- The body of a robot's left hand, which carries 3 kg in its fingers.
- Datum: hand flange, z up; gripping side -x, thumb side -y.
- Above: a 48 ring ending at z = -12, with two 2.9 tapping screws at x = ±14. The controller's 3 mm cable comes down through the ring's 10 mm bore.
- Four fingers on one 3 mm axle at x = 6, z = -114; y = ±9.5 and ±28.5. Each finger's fork is 9 wide inside. A 2 mm thick link hangs in it, on a 2 mm pin at x = 11.7, z = -118.
- One actuator a finger: 12 × 12 × 38, 130 N. It rocks by 2 on a 3 × 16 tail pin at x = -3, z = -63.
- Thumb: swings about x = -3, y = -23, between z = -35 and -55, on a 10 mm journal above and a 3 mm pin below. Its 16 × 18 servo stands above z = -31.
- A controller, 6 × 24 × 26, and its leads go inside.
- Lid: covers the gripping side below z = -28, on two 2.9 tapping screws at y = 21, z = -50 and y = 0, z = -82. Its ribs reach in as far as x = -4.55 and keep the tail pins in place.
- Room: 90 wide, 45 thick. 30 a year.

The palm is mostly pockets, pivots and cable ways inside a rounded skin. Powder printing in PA12 makes all that in one piece; only the press-fit pin holes are reamed afterwards.

The gripping side is open from x = -11.1, so actuators, controller and leads go in from there and a lid closes them in. Each actuator lies in a bed 12.5 mm wide. Its tail pin slides into a slot from the open side and bears on 1.75 mm of nylon at each end: 130 N on 10.5 mm² is 12 MPa.

Each finger hangs on a tongue 8.5 mm wide, slit by 2.5 mm for the link. The axle's holes are 3.1 mm, so one long pin passes all four tongues. The link's pin is pressed into 1.95 mm.

The thumb is held above and below its bay, so the servo only turns it and carries no side load. The ring's screws cut their own threads in 2.2 mm holes.

CAD program (FreeCAD, mm):

```python
"""Palm left."""

import math
import FreeCAD as App
import Part
from FreeCAD import Vector

SIDES = {1: "left", -1: "right"}
XY = App.Placement()
XZ = App.Placement(Vector(0, 0, 0), App.Rotation(Vector(1, 0, 0), 90))


def spline(points, start, end):
    """A cubic curve through points at parameters 0, 1, 2..., with the given derivatives at its ends."""
    count = len(points)
    poles = [points[0], points[0] + start * (1 / 3), *points[1:-1], points[-1] - end * (1 / 3), points[-1]]
    for _ in range(50):
        for k in range(2, count):
            before = 1 / 4 if k == 2 else 1 / 6
            after = 1 / 4 if k == count - 1 else 1 / 6
            poles[k] = (points[k - 1] - poles[k - 1] * before - poles[k + 1] * after) * (1 / (1 - before - after))
    curve = Part.BSplineCurve()
    curve.buildFromPolesMultsKnots(poles, [4] + [1] * (count - 2) + [4], [float(k) for k in range(count)], False, 3)
    return curve.toShape()


def section(z, half, front, back, n_back, n_front, mid):
    """A level outline of two superelliptic halves that meet at y = mid."""
    edges = []
    for deep, power in ((back - mid, n_back), (front - mid, n_front)):
        turns = [k * math.pi / 400 for k in range(401)]
        fine = [Vector(half * math.copysign(abs(math.cos(t)) ** (2 / power), math.cos(t)), mid + deep * (math.sin(t) ** (2 / power) if 0 < k < 400 else 0), z) for k, t in enumerate(turns)]
        run = [0]
        for a, b in zip(fine, fine[1:]):
            run.append(run[-1] + (b - a).Length)
        points = [fine[0]]
        for k in range(1, 12):
            s = run[-1] * k / 12
            i = sum(r <= s for r in run) - 1
            points.append(fine[i] + (fine[i + 1] - fine[i]) * ((s - run[i]) / (run[i + 1] - run[i])))
        points.append(fine[-1])
        ways = [Vector(0, math.copysign(run[-1] / 12, way * deep), 0) for way in (1, -1)]
        edges.append(spline(points if deep > 0 else points[::-1], *ways))
    return Part.Wire(edges)


def evened(rows):
    """Rows at even steps, on curves that pass through the given ones and never overshoot them."""
    steps = [math.hypot(b[0] - a[0], max(abs(v - u) for u, v in zip(a[1:4], b[1:4]))) for a, b in zip(rows, rows[1:])]
    rates = [[(v - u) / h for u, v in zip(a, b)] for a, b, h in zip(rows, rows[1:], steps)]
    slopes = [rates[0], *([2 * p * q / (p + q) if p * q > 0 else 0 for p, q in zip(a, b)] for a, b in zip(rates, rates[1:])), rates[-1]]
    out, count = [], min(max(round(sum(steps) / 16), 14), 30)
    for i in range(count):
        s, k = i * sum(steps) / (count - 1), 0
        while k < len(steps) - 1 and s > steps[k]:
            s, k = s - steps[k], k + 1
        t, h = s / steps[k], steps[k]
        out.append([(1 + 2 * t) * (1 - t) ** 2 * a + t * (1 - t) ** 2 * h * p + t * t * (3 - 2 * t) * b + t * t * (t - 1) * h * q for a, b, p, q in zip(rows[k], rows[k + 1], slopes[k], slopes[k + 1])])
    return out


def body(rows):
    """A smooth upright solid through rows."""
    rows = [(*r[:4], r[4], r[4], r[5]) for r in rows]
    return Part.makeLoft([section(*r) for r in evened(rows)], True, False, False, 8)


def outline(*corners):
    """A face inside a belt that runs anticlockwise round (x, y, radius); a negative radius is an inside curve."""
    corners = [(Vector(c[0], c[1], 0), c[2] if len(c) > 2 else 0) for c in corners]
    runs = []
    for (p, r), (q, s) in zip(corners, corners[1:] + corners[:1]):
        way, sine = (q - p).normalize(), (r - s) / (q - p).Length
        out = way * sine + Vector(way.y, -way.x, 0) * math.sqrt(1 - sine * sine)
        runs.append((p + out * r, q + out * s))
    edges = []
    for (a, b), (c, d), (q, r) in zip(runs, runs[1:] + runs[:1], corners[1:] + corners[:1]):
        edges.append(Part.LineSegment(a, b).toShape())
        if (b - c).Length > 1e-6:
            out = ((b - a).normalize() - (d - c).normalize()).normalize()
            edges.append(Part.Arc(b, q + out * abs(r), c).toShape())
    return Part.Face(Part.Wire(edges))


def slab(face, plane, low, high):
    """Extrudes a flat outline between two levels over a plane."""
    solid = face.translated(Vector(0, 0, low)).extrude(Vector(0, 0, high - low))
    return solid.transformed(plane.toMatrix())


def block(x, y, z):
    return Part.makeBox(abs(x[1] - x[0]), abs(y[1] - y[0]), abs(z[1] - z[0]), Vector(min(x), min(y), min(z)))


def drilled(top, d, depth):
    """The room of a hole that runs down from a point."""
    return Part.makeCylinder(d / 2, depth, Vector(top[0], top[1], top[2] - depth))


LINK_ROOT = (5.7, -4)
PUSH_PIN = (-9, -7)
FINGER_HALF = 8.5
TONGUE_HALF = 4.25
LINK_T = 2
PIN_GRIP = 0.05
PUSHER, PUSHER_Z, PALM_GAP = (12, 12, 38), 16, 13.5
TAIL_PIN, PUSHER_SWING = (PUSH_PIN[0], PUSHER_Z + PUSHER[2] - 3), 2  # each actuator rocks on a pin through its tail, so that its rod takes no side load
KNUCKLE, FINGERS_Y = (6, -114), (-28.5, -9.5, 9.5, 28.5)  # the palm faces -x, with the thumb at -y
RING_T = 12
RING_SCREWS = [(14, 0), (-14, 0)]
PALM_ROWS = [(KNUCKLE[1] + PALM_GAP, 15, -39, 39, 4.6, 2), (-80, 16.5, -40.5, 40.5, 4.3, 2), (-55, 18, -39, 37, 3.6, 2), (-30, 20, -37, 28, 3, 2), (-RING_T, 20, -35, 22, 2.8, 2)]
LID_X, LID_TOP, LID_SCREWS = KNUCKLE[0] + PUSH_PIN[0] - PUSHER[0] / 2 - PUSHER_SWING - 0.1, -28, [(21, -50), (0, -82)]
THUMB_AXIS = (-3, -23, -31)
THUMB_SERVO = (16, 18)
THUMB_BAY, THUMB_BUSH, THUMB_PIN = (-24, -4), (10, 8, 12), (3, 10)  # the thumb turns in the palm, on a bush above its bay (journal, across its flats, length) and a pin below; the servo only turns it
HAND_BOARD, HAND_BOARD_AT, THUMB_LEAD_Z = (6, 24, 26), (LID_X + 3.1, 3, -43), -47


def tongue(corners, holes):
    """Two thin cheeks with the finger's link between them."""
    pins = [Part.makeCylinder(d / 2, 2 * FINGER_HALF, Vector(at[0], -FINGER_HALF, at[1]), Vector(0, 1, 0)) for at, d in holes]
    cheeks = []
    for way in SIDES:
        cheek = slab(outline(*corners), XZ, *sorted((way * (LINK_T / 2 + 0.25), way * TONGUE_HALF)))
        for pin in pins:
            cheek = cheek.cut(pin)
        cheeks.append(cheek)
    return cheeks


def knuckle_mount(palm, place, bore, mouth):
    """The tongue that a finger turns on, and the bed in which its actuator rocks, which is cut as far as x = mouth."""
    for cheek in tongue([(0, 0, 5.5), (*LINK_ROOT, 2.6), (7, PALM_GAP + 1), (-5.5, PALM_GAP + 1)], [((0, 0), bore), (LINK_ROOT, 2 - PIN_GRIP)]):
        palm = palm.fuse(cheek.translated(place))
    bed = [
        block((mouth, PUSH_PIN[0] + PUSHER[0] / 2 + 0.5), (-PUSHER[1] / 2 - 0.25, PUSHER[1] / 2 + 0.25), (PUSHER_Z - 0.6, PUSHER_Z + PUSHER[2] + 0.6)),
        block((mouth, PUSH_PIN[0] + 2.6), (-PUSHER[1] / 2 - 0.25, PUSHER[1] / 2 + 0.25), (PALM_GAP - 1, PUSHER_Z)),
    ]
    for room in bed:
        palm = palm.cut(room.translated(place))
    return palm.removeSplitter()


def finger_frame(y):
    return Vector(KNUCKLE[0], y, KNUCKLE[1])


def palm_body():
    x, y, z = THUMB_AXIS
    palm = body(PALM_ROWS)
    palm = palm.cut(slab(outline((-60, -80), (x + 22, -80), (x, y, 9.5), (-60, y + 22)), XY, z + THUMB_BAY[0], z))  # the thumb swings in here
    bush = Part.makeCylinder(10, 2 - THUMB_BAY[1], Vector(x, y, z + THUMB_BAY[1]))
    return palm.fuse(bush).removeSplitter()


side = 1

x, y, z = THUMB_AXIS
palm = palm_body()
palm = palm.cut(block((-60, LID_X), (-60, 60), (-200, LID_TOP)))
for at in FINGERS_Y:
    palm = knuckle_mount(palm, finger_frame(at), 3.1, -30)
    tail = slab(outline((-30, TAIL_PIN[1], 1.55), (*TAIL_PIN, 1.55)), XZ, -8.2, 8.2)
    palm = palm.cut(tail.translated(finger_frame(at)))

opening = block((LID_X - 1, x), (y - 4.5, y + 4.5), (z, LID_TOP))  # the lid closes the servo's bore here
palm = palm.cut(opening).removeSplitter()
servo = drilled((x, y, -RING_T), THUMB_SERVO[0] + 0.2, -RING_T - z).fuse(opening).removeSplitter()

rooms = [
    block((LID_X, HAND_BOARD_AT[0] + HAND_BOARD[0] / 2), (-10, 16), (-57, LID_TOP - 1)),
    block((LID_X, LID_X + 4.5), (-33, 33), (-60, -56.5)),  # the actuators' leads lie here
    block((LID_X, LID_X + 5), (y + 6, -9), (THUMB_LEAD_Z - 2, THUMB_LEAD_Z + 2)),  # and the thumb's here
    drilled((-2, 0, -RING_T), 9, 20),
    servo,
    drilled((x, y, z), THUMB_BUSH[0] + 0.2, -THUMB_BAY[1]),
    drilled((x, y, z + THUMB_BAY[0]), THUMB_PIN[0] + 0.2, 5),
    block((x - 1.5, x + 1.5), (y, 0), (-RING_T - 5, -RING_T)),
]
rooms += [drilled((*at, -RING_T), 2.2, 12) for at in RING_SCREWS]
rooms += [Part.makeCylinder(2.2 / 2, 9, Vector(LID_X, *at), Vector(1, 0, 0)) for at in LID_SCREWS]
for room in rooms:
    palm = palm.cut(room)
palm = palm.removeSplitter()
if side < 0:
    palm = palm.mirror(Vector(0, 0, 0), Vector(1, 0, 0))

result = palm
Part.show(result)
```
